- Datum in mm: plug's rear face x 0, centreline y 0, heat-sink face z 0; nose at x 100.4.
- The part closes a plug's shielding body from below. A sprung heat sink slides over the nose and rides on it to x 34.4; the body is 22.58 wide.
- The other half meets it at z 3. Its front opening is 20.8 wide from x 68.5. The card in it starts at z 4.9 and must not be pressed.
- Four M2 screws enter from this side at (6.5, ±7.6) and (57, ±8.2); heads 4 across, 1.6 high.
- A sliding U-shaped release wraps it: bridge x 19.6 to 26.9, upper face z 0.35; legs' inner faces y ±10.95; it moves 2.2 rearward.
- Cable axis z 5.8; a 9.0 ring at x 4.3 to 9.3 pulls rearward with 90 N.
- On the same axis: a strain relief's neck, 9.2 across, behind x 3, with a flange 13 wide and 5.4 high at x 1.3 to 3; a foam shield gasket, 10 across before it is squeezed, at x 9.6 to 12.6.
- Two return springs, 2.2 across, lie at y ±8.65, z 5.8, x 9.4 to 19.4, in troughs of the other half that this part closes. The pull tab's toes reach forward to x 1.6, inner faces y ±10.1.
- Cage flaps, 0.9 deep, push forward at x 46.43 with 62.5 N each.
- 0 to 70 °C; 150,000 a year.

A riding heat sink asks for a smooth metal face with nothing standing out of it. The shell is die-cast zinc, nickel plated, with a 1.3 mm floor under the card. At the nose a ramp 4.4 mm long and 1.2 mm high lifts the heat sink at about 15 degrees. The screw seats lie at z 2.1, so the heads end 0.5 mm below the face.

Behind x 27.5 the underside steps up to z 0.5. The release bridge then runs in the step with 0.15 mm of play.

At the front, a raised ledge 20.7 mm wide enters the other half's opening with 0.05 mm a side and locates the two. It stops at z 4.8, 0.1 mm short of the card, because a pinched card would lever the nose open.

At the rear, a cradle rises to the cable's axis and holds half of the ring's shoulder. A shoulder at x 46.43 shares the flaps' push. All of this draws in one direction.

The part in CadQuery (millimetres):

```python
"""Lower shell."""

from math import radians, tan
import cadquery as cq

LENGTH = 100.4
WIDTH = 22.58
STOP_X = 91  # OSFP forward stop
BLOCK_H = 11.1
LIP_Z, EAR, RAMP_L, RAMP_H = 2.2, 1, 4.4, 1.2  # nose lip and the lead-in for the heat sink
DOT_D = 1.2
LIP_DOT = (98, 7.4)
SEAM = 3
KEY_X, KEY_END, KEY_Z = 81, 87.4, 4.2
BACK_X, BACK_Z, HEEL_W = 27.5, 0.5, 18.8  # the lower shell is set back where the slider and the tab wrap it
EDGE_R = 0.4
OUT_DRAFT, IN_DRAFT = 0.5, 1.5
FLOOR = 1.3
PLAY = 0.1
REGISTER = 0.05
BAY_X, BAY_END, BAY_W, THROAT_W = 22.5, 88.8, 18.2, 12.6  # room for pairs and card
MOUTH_X, MOUTH_W, TRACKS_W, TRACK_GAP = 90, 20.8, 18.6, 0.3  # bulkhead behind the host's connector
CRADLE_X, CRADLE_W = 13.8, 11.2
SCREWS = [(x, side * y) for x, y in ((6.5, 7.6), (57, 8.2)) for side in (1, -1)]
SEAT_Z = 2.1
CLEAR_D = 2.4
COUNTERBORE_D = 4.3
HEAD_BOSS_R = 3
AXIS = 5.8  # height of the cable, the springs and the middle of the arms
SLIDE_PLAY = 0.15
LEAD_IN = 0.6
STRIP, BEND_R, BRIDGE_R = 0.3, 1.2, 1.8  # hard strip bends at four thicknesses across its grain and six along it
LATCH_X = STOP_X - 44.57
CATCH_Y, LET_GO = 10.8, 30
SHOULDER_END = LATCH_X + 3.8
ARM_Y = 11.1
TIP_H = 2.6
FINGER_X = 19.4
SPRING_X = 9.4
SPRING_D = 2.2
SPRING_Y = ARM_Y - STRIP / 2 - BEND_R - SPRING_D / 2
TOE_X = 1.6
LEDGE_X = TOE_X + LEAD_IN + PLAY
CORE_END = 14.8
NECK_D = 9.2
FLANGE_X = 1.3
FLANGE_END = 3
FLANGE_W = 13
SUPPORT_L = 8.5
SPREAD_D = 8
FERRULE_X = 4.3
SEAT_D = 9.3
BRAID_END = FERRULE_X + SUPPORT_L
CARD_Z = 4.9
CARD_X = 69
SIDES = (1, -1)


def span(x0, x1, width, z, height, taper, radius=EDGE_R, y=0):
    """A drafted block on a rounded rectangle from x0 to x1; a pair of them if y is given."""
    plan = cq.Sketch().rect(x1 - x0, width).vertices().fillet(radius)
    block = cq.Workplane("XY", origin=((x0 + x1) / 2, y, z)).placeSketch(plan).extrude(height, taper=taper)
    return block.mirror("XZ", union=True) if y else block


def seam_line(gap=0):
    """Where the shells meet, with the latch shoulder and the key; gap is their play."""
    shoulder = AXIS - TIP_H / 2 - SLIDE_PLAY + gap
    return [(LATCH_X - 0.05 - gap, SEAM), (LATCH_X - gap, shoulder), (SHOULDER_END - 0.2 + gap, shoulder), (SHOULDER_END + gap, SEAM),
            (KEY_X - gap, SEAM), (KEY_X + 0.6 - gap, KEY_Z + gap), (KEY_END - 0.1 + gap, KEY_Z + gap), (KEY_END + gap, LIP_Z),
            (LENGTH + 1, LIP_Z)]


def let_go(y):
    """The bevel of the latch shoulder, out to this y."""
    return [(LATCH_X, CATCH_Y), (LATCH_X + (y - CATCH_Y) / tan(radians(LET_GO)), y)]


def bay(mouth, bottom, boss):
    """The room for pairs and card, cored into a shell from the height of its mouth to that of its bottom."""
    throat, room = THROAT_W / 2, BAY_W / 2
    screw_x = SCREWS[2][0]
    plan = (
        cq.Sketch()
        .polygon([(CRADLE_X, -throat), (BAY_X, -throat), (BAY_X, -room), (BAY_END, -room),
                  (BAY_END, room), (BAY_X, room), (BAY_X, throat), (CRADLE_X, throat), (CRADLE_X, -throat)])
        .vertices("<X or >Y or <Y").fillet(1)
        .reset()
        .vertices(cq.selectors.BoxSelector((BAY_X - 0.1, -throat - 0.1, -1), (BAY_X + 0.1, throat + 0.1, 1))).fillet(0.6)
        .reset()
        .push(SCREWS[2:]).circle(boss, mode="s")
        .reset()
        .clean()
        .vertices(cq.selectors.BoxSelector((screw_x - 2 * boss, -WIDTH, -1), (screw_x + 2 * boss, WIDTH, 1))).fillet(0.8)
        .reset()
    )
    return (
        cq.Workplane("XY", origin=(0, 0, mouth))
        .placeSketch(plan)
        .extrude(bottom - mouth, taper=IN_DRAFT)
        .edges("<Z").fillet(EDGE_R)
    )


def cable_seat():
    """Seats for the strain relief's neck, and for ferrule and gasket; the shoulder between them takes the cable's pull."""
    neck, braid, seat = NECK_D / 2, SPREAD_D / 2 + REGISTER, SEAT_D / 2
    return (
        cq.Workplane("XY", origin=(0, 0, AXIS))
        .polyline([(-1, 0), (-1, neck), (FLANGE_END + 0.1, neck), (FLANGE_END + 0.15, braid), (FERRULE_X - 0.05, braid),
                   (FERRULE_X, seat), (BRAID_END, seat), (BRAID_END + 0.05, braid), (CORE_END + 0.5, braid), (CORE_END + 0.7, 0)])
        .close()
        .revolve(360, (0, 0, 0), (1, 0, 0))
    )


def ramp():
    """The lead-in between the nose's two ears, which lifts the cage's heat sink."""
    inner, lean = WIDTH / 2 - EAR, RAMP_H * tan(radians(3))
    wedge = (
        cq.Workplane("XZ")
        .polyline([(LENGTH - 2 * RAMP_L, -RAMP_H), (LENGTH + 2, -RAMP_H), (LENGTH + 2, RAMP_H), (LENGTH, RAMP_H)])
        .close()
        .extrude(WIDTH / 2, both=True)
    )
    drafted = (
        cq.Workplane("YZ", origin=(LENGTH - 2 * RAMP_L - 1, 0, 0))
        .polyline([(-inner - lean, -RAMP_H), (inner + lean, -RAMP_H), (inner - lean, RAMP_H), (-inner + lean, RAMP_H)])
        .close()
        .extrude(2 * RAMP_L + 4)
    )
    return wedge.intersect(drafted)


half, wide = WIDTH / 2, WIDTH / 2 + 1
channel = ARM_Y - STRIP / 2 - SLIDE_PLAY

shell = span(BACK_X, LENGTH, WIDTH, 0, AXIS, OUT_DRAFT, 0.7).edges("<Z").fillet(EDGE_R)
heel = span(0, BACK_X + 2, HEEL_W, BACK_Z, AXIS - BACK_Z, OUT_DRAFT, 0.5).edges("<Z").fillet(EDGE_R)
runway = (  # its square rear corners carry the slider's tails through the whole stroke
    cq.Workplane("XY", origin=(LEDGE_X + BACK_X / 2, 0, BACK_Z))
    .rect(BACK_X, 2 * channel)
    .extrude(AXIS - BACK_Z, taper=OUT_DRAFT)
    .edges("<Z").edges("|X").fillet(BRIDGE_R - SLIDE_PLAY)
)
shell = shell.union(heel).union(runway)

above_seam = (
    cq.Workplane("XZ")
    .polyline([(CRADLE_X - 0.3, BLOCK_H), (CRADLE_X, SEAM), *seam_line(), (LENGTH + 1, BLOCK_H)])
    .close()
    .extrude(wide, both=True)
)
beside_cradle = (
    cq.Workplane("YZ", origin=(-1, 0, 0))
    .polyline([(CRADLE_W / 2, SEAM), (wide, SEAM), (wide, BLOCK_H), (CRADLE_W / 2 - 0.2, BLOCK_H)])
    .close()
    .extrude(CRADLE_X + 2)
    .mirror("XZ", union=True)
)
bevel = (
    cq.Workplane("XY", origin=(0, 0, SEAM))
    .polyline([(LATCH_X - 1, wide), (LATCH_X - 1, CATCH_Y), *let_go(wide)])
    .close()
    .extrude(AXIS - SEAM)
    .mirror("XZ", union=True)
)
shell = shell.cut(above_seam).cut(beside_cradle).cut(ramp()).cut(bevel)

# the ledge that locates the upper shell and shuts the card in with play, so that the nose closes, and the ribs that close the spring troughs
ledge_plan = (
    cq.Sketch()
    .rect(MOUTH_X - CARD_X, MOUTH_W - 2 * REGISTER)
    .vertices("<X").fillet(EDGE_R)
    .reset()
    .vertices(">X").fillet(1.5)
    .reset()
)
ledge = (
    cq.Workplane("XY", origin=((CARD_X + MOUTH_X) / 2, 0, LIP_Z))
    .placeSketch(ledge_plan)
    .extrude(CARD_Z - PLAY - LIP_Z, taper=IN_DRAFT)
)
ribs = span(SPRING_X + 0.2, FINGER_X + STRIP, SPRING_D - 0.2, SEAM, AXIS - SPRING_D / 2 - SLIDE_PLAY - SEAM, IN_DRAFT, y=SPRING_Y)
shell = shell.union(ledge).union(ribs)
shell = shell.cut(bay(CARD_Z, FLOOR, HEAD_BOSS_R))
shell = shell.cut(span(BAY_END - 2, STOP_X, TRACKS_W, CARD_Z, -TRACK_GAP, IN_DRAFT))

shell = shell.cut(cable_seat())
shell = shell.cut(span(FLANGE_X - 0.2, FLANGE_END + 0.2, FLANGE_W + 1.2, AXIS, SEAM - AXIS, IN_DRAFT))

dots = (
    cq.Workplane("XY")
    .pushPoints([(LIP_DOT[0], side * LIP_DOT[1]) for side in SIDES])
    .circle(DOT_D / 2)
    .extrude(LIP_Z)
)
shell = shell.cut(dots)
screw = (
    cq.Workplane("XZ")
    .polyline([(0, 0), (COUNTERBORE_D / 2 + 0.06, 0), (COUNTERBORE_D / 2, SEAT_Z), (CLEAR_D / 2, SEAT_Z),
               (CLEAR_D / 2, 2 * SEAT_Z), (0, 2 * SEAT_Z)])
    .close()
    .revolve(360, (0, 0, 0), (0, 1, 0))
)
for x, y in SCREWS:
    shell = shell.cut(screw.translate((x, y, 0)))

result = shell
```
